Close the top of a robot's floor pedestal and give its pillar a seat to bolt to. The pedestal is a square steel tube, 250 mm outside with 12 mm corner radii and a 6 mm wall; your part is joined to its upper end for good. The pillar's round foot is 236 mm across and 20 mm thick, and has eight clearance holes for M12 x 40 screws on a 200 mm circle, the first 22.5 degrees from the square's axis. Two 8 mm cables and one 6 mm cable climb from the pedestal into the pillar, whose foot has a 140 mm opening. Once the pillar is on, nobody can reach inside. The arms above can tip the joint with 1.2 kN m, and about 1 kN rests on it. People brush past the outer edge. Indoor laboratory, 20 a year.

The inside is closed off once the pillar stands, so nuts are out and the screws need threads in this plate. I laser a 250 mm square from 20 mm S235, which welds readily to the tube, and drill and tap eight M12 holes right through. An M12 x 40 screw through the 20 mm foot then uses the full 20 mm of thread.

Tipping pulls hardest on one screw with 4 x 1,200 / (8 x 0.2) = 3 kN. That screw sits about 27 mm inside the tube's wall, so the plate bends there with 3,000 x 27 / (76 x 20² / 6) = 16 MPa, taking a strip one screw pitch wide. That is low, and the thickness serves the thread more than the strength.

The corners follow the tube's 12 mm radius so that the weld can be ground flush. The 140 mm opening matches the foot's and passes the cables with their plugs. A milled 0.5 mm chamfer breaks the upper outer edge.

The part in FreeCAD (millimetres):

```python
"""Pedestal top."""

import math
import FreeCAD as App
import Part
from FreeCAD import Vector

EDGE = 0.5  # lead-in chamfer, and the break of an edge that a hand meets
PEDESTAL_W, PEDESTAL_R = 250, 12
PLATE_T = 20
FOOT_BORE = 140
FOOT_PCD = 200
FOOT_SCREWS = 8


def polar(r, angle):
    return r * math.cos(math.radians(angle)), r * math.sin(math.radians(angle))


def circle(pcd, count):
    start = 180 / count
    return [polar(pcd / 2, start + 360 * k / count) for k in range(count)]


PEDESTAL_TOP_HOLES = [
    Part.makeCylinder(12 / 2, PLATE_T + 2, Vector(x, y, -1))
    for x, y in circle(FOOT_PCD, FOOT_SCREWS)
]

plate = Part.makeBox(PEDESTAL_W, PEDESTAL_W, PLATE_T, Vector(-PEDESTAL_W / 2, -PEDESTAL_W / 2, 0))
corners = [e for e in plate.Edges if abs(e.CenterOfMass.z - PLATE_T / 2) < 0.01]
plate = plate.makeFillet(PEDESTAL_R, corners)
rim = [e for e in plate.Edges if abs(e.CenterOfMass.z - PLATE_T) < 0.01]
plate = plate.makeChamfer(EDGE, rim)

bore = Part.makeCylinder(FOOT_BORE / 2, PLATE_T + 2, Vector(0, 0, -1))
plate = plate.cut([bore] + PEDESTAL_TOP_HOLES)

result = plate
Part.show(result)
```
